A bicycle brake blade swings about 50° on a fixed steel bolt, and two of these carry it, one from each side. That makes 400,000 a year.
- The blade's eye is reamed to 8 mm and is 7.4 mm wide. The bush must stay in it without glue.
- The bolt's shank is 5.95 mm across.
- The blade runs between two flat cheeks 9.95 mm apart and may have 0.1 to 0.3 mm of side play in all. It slides in between them from the side.
- A return spring lies round the eye and closes to a 10.4 mm inside diameter when wound up.
- The pair carries 1,100 N in a hard squeeze.
- Rain and grit get in; grease is rare.

Acetal runs on steel with little grease and doesn't rust, and at 400,000 a year it is quickest to mould. One flanged shape serves both sides.

The 3.5 mm long body is 8.05 mm across, so it presses into the eye with 0.05 mm of interference. That closes the 6.15 mm bore to about 6.1, leaving 0.15 mm on the shank. The flange is 1.15 mm thick: 7.4 + 2 x 1.15 = 9.7 mm, or 0.25 mm of side play. At 10 mm across, it stays inside the wound-up spring.

Pressure on the shank is 1,100/(2 x 6 x 4.65) = 20 MPa, modest for acetal. The wall and flange are both near 1 mm, which moulds evenly. A 0.3 mm chamfer at each end leads the body into the eye and the flange between the cheeks.

The part in CadQuery (millimetres):

```python
"""Pivot bush. Pressed into the blade's eye; the flange is chamfered to slide in between the cheeks."""

import cadquery as cq

BUSH_D, BUSH_BORE_D, BUSH_L, BUSH_LEAD, FLANGE_D, FLANGE_T = 8.05, 6.15, 3.5, 0.3, 10, 1.15  # the bore closes to 6.1 when pressed in

bush = (
    cq.Workplane("XY")
    .circle(FLANGE_D / 2)
    .extrude(FLANGE_T)
    .faces("<Z")
    .workplane()
    .circle(BUSH_D / 2)
    .extrude(BUSH_L)
    .faces("<Z or >Z")
    .edges()
    .chamfer(BUSH_LEAD)
    .faces(">Z")
    .workplane()
    .hole(BUSH_BORE_D)
)

result = bush
```
